- Road wheel of a push-along toy, used on carpet and hard floors.
- Sits on the end of a 3 mm steel rod that turns with it. The rod's last 10 mm is knurled, 3.2 mm over the crests.
- Datum: the toy's centre plane. The rod ends 67.5 mm out, and the chassis wall stands 43.6 mm out.
- The wheel well leaves a radius of 23 mm round the rod. The wheel may reach 80 mm out.
- The toy's lowest point hangs 5.5 mm below the rod's centre and must clear the road by 12 mm.
- Loads: 25 N down, and a child's pull of 90 N outward.
- The rod's end must not be exposed.
- All four wheels together should stay under 50 g.
- 400,000 a year, from moulds without slides.

The clearance asks for a radius of at least 17.5 mm and the well allows 23. I take 20.5 mm. Solid, such a wheel would weigh about 34 g, so it is hollow from the inner side, with a 1.9 mm tread wall and six 1 mm ribs to a hub tube.

It is injection moulded in ABS, parted where the tread is widest. The eight tread grooves run along the draw, so no slide is needed.

The bore is blind, which covers the rod's end. Its outer 8 mm is 2.96 mm across, for the knurl to bite. A 90 N pull gives 90 / (π x 3 x 8) = 1.2 MPa of shear there. The rest of the bore is wider and guides the rod in. The hub stands 2.5 mm inside the rim, so it runs 0.6 mm from the chassis wall and keeps the tread off it. The mould feeds the cap's middle, clear of the tread.

CAD program (CadQuery, mm):

```python
"""Wheel. z runs outward from the inner rim."""

import math
import cadquery as cq


def tan(degrees):
    return math.tan(math.radians(degrees))


WALL = 1.5
RIB = 1.0
DRAFT, RIB_DRAFT = 1.0, 0.6
INSIDE_CORNER = 0.5
WHEEL_R = 20.5  # all four come from one mould
WHEEL_Y = 46.7  # inner rim
WHEEL_WALL = 1.8
TREAD_FROM, TREAD_TO, TYRE_W, WHEEL_W = 1.8, 21.2, 22.4, 24.6  # from the inner rim
RIM_CHAMFER = 1.2
SIDEWALL_R = 17.6
DISH_R, CAP_R, DISH_DEPTH = 11.5, 5.0, 2.6  # the cap is fed in its middle, clear of the tread
GROOVES, GROOVE_W, GROOVE_DEPTH = 8, 2.6, 0.8
NOTCHES, NOTCH_W, NOTCH_DEPTH = 6, 1.6, 0.8
WHEEL_RIBS, WHEEL_RIB_FROM = 6, 13
HUB_D, HUB_OUT = 6.4, 2.5
AXLE_D = 3.0
AXLE_L = 135
GRIP_D = 2.96
GRIP_L = 8


def around(shape, count, start):
    """Copies of a shape, evenly turned about the z axis."""
    return cq.Workplane("XY").polarArray(0, start, 360, count).eachpoint(lambda loc: shape.moved(loc))


def tapered_hole(z0, z1, d, draft):
    """A round hole, d across at z0, that narrows toward z1."""
    return cq.Solid.makeCone(d / 2, d / 2 - (z1 - z0) * tan(draft), z1 - z0, cq.Vector(0, 0, z0))


crown, face, bore_end = WHEEL_R - (TYRE_W - TREAD_FROM) * tan(DRAFT), WHEEL_W - DISH_DEPTH, AXLE_L / 2 - WHEEL_Y
inside, hub = WHEEL_R - WHEEL_WALL - 0.1, HUB_D / 2

# Tread, sidewall, dish and cap outside; hollow from the inner side, round a hub tube
outline = [
    (inside, 0), (WHEEL_R - RIM_CHAMFER, 0), (WHEEL_R, TREAD_FROM), (crown, TYRE_W), (SIDEWALL_R, TYRE_W), (SIDEWALL_R - 0.3, WHEEL_W),
    (DISH_R + 1.5, WHEEL_W), (DISH_R, face), (CAP_R, face), (CAP_R - 2.5, WHEEL_W), (0, WHEEL_W), (0, -HUB_OUT), (hub - 0.2, -HUB_OUT),
    (hub + 0.1, face - WALL), (DISH_R + 0.9, face - WALL), (DISH_R + 2.4, WHEEL_W - WHEEL_WALL), (SIDEWALL_R - WHEEL_WALL, WHEEL_W - WHEEL_WALL),
    (SIDEWALL_R - WHEEL_WALL + 0.3, TYRE_W - WALL), (inside - 0.4, TYRE_W - WALL),
]
section = cq.Sketch().polygon(outline + outline[:1])
for corner, radius in (
    ((crown, TYRE_W), TYRE_W - TREAD_TO),
    ((SIDEWALL_R - 0.3, WHEEL_W), 1.4),
    ((WHEEL_R, TREAD_FROM), 1),
    ((hub + 0.1, face - WALL), INSIDE_CORNER),
    ((inside - 0.4, TYRE_W - WALL), INSIDE_CORNER),
):
    section = section.reset().vertices(cq.selectors.NearestToPointSelector((*corner, 0))).fillet(radius)
section = section.reset()
wheel = cq.Workplane("XZ").placeSketch(section).revolve(360, (0, 0, 0), (0, 1, 0))

# Grooves across the tread, along the draw, and notches in the sidewall
groove = cq.Solid.makeLoft(
    [
        cq.Wire.makePolygon(
            [
                cq.Vector(r - GROOVE_DEPTH, -0.5, z),
                cq.Vector(r + GROOVE_DEPTH, 0.5 - GROOVE_W, z),
                cq.Vector(r + GROOVE_DEPTH, GROOVE_W - 0.5, z),
                cq.Vector(r - GROOVE_DEPTH, 0.5, z),
            ],
            close=True,
        )
        for z, r in ((-0.1, WHEEL_R - RIM_CHAMFER + 0.4), (TREAD_FROM, WHEEL_R), (TYRE_W + 0.1, crown))
    ],
    True,
)
wheel = wheel.cut(around(groove, GROOVES, 180 / GROOVES))
notches = (
    cq.Workplane("XY", origin=(0, 0, WHEEL_W))
    .polarArray((DISH_R + WHEEL_R) / 2, 180 / GROOVES, 360, NOTCHES)
    .rect(WHEEL_R - DISH_R, NOTCH_W)
    .extrude(-NOTCH_DEPTH, taper=20)
)
wheel = wheel.cut(notches)

# Ribs between hub and tread
rib_from, rib_to, rib_top = hub - 0.5, inside + 0.1, TYRE_W - 1
spread = (rib_top - WHEEL_RIB_FROM) * tan(RIB_DRAFT)
rib = (
    cq.Workplane("XY", origin=((rib_from + rib_to) / 2, 0, WHEEL_RIB_FROM))
    .rect(rib_to - rib_from, RIB)
    .workplane(offset=rib_top - WHEEL_RIB_FROM)
    .rect(rib_to - rib_from + 2 * spread, RIB + 2 * spread)
    .loft(ruled=True)
)
rib = rib.union(
    cq.Workplane("XY", origin=(DISH_R + 0.5, 0, rib_top)).box(
        SIDEWALL_R - 1 - (DISH_R + 0.5),
        RIB + 2 * spread,
        WHEEL_W - WHEEL_WALL + 0.3 - rib_top,
        centered=(False, True, False),
    )
)
wheel = wheel.union(around(rib.val(), WHEEL_RIBS, 180 / GROOVES + 180 / NOTCHES))

# The blind bore guides the axle, then grips its knurl
wheel = (
    wheel.cut(cq.Workplane("XY", origin=(0, 0, -HUB_OUT)).circle(GRIP_D / 2).extrude(bore_end + HUB_OUT))
    .cut(cq.Workplane(obj=tapered_hole(-HUB_OUT, bore_end - GRIP_L, AXLE_D + 0.4, RIB_DRAFT)))
    .cut(cq.Workplane(obj=tapered_hole(-HUB_OUT, 0.4 - HUB_OUT, AXLE_D + 1, 45)))
)

result = wheel
```
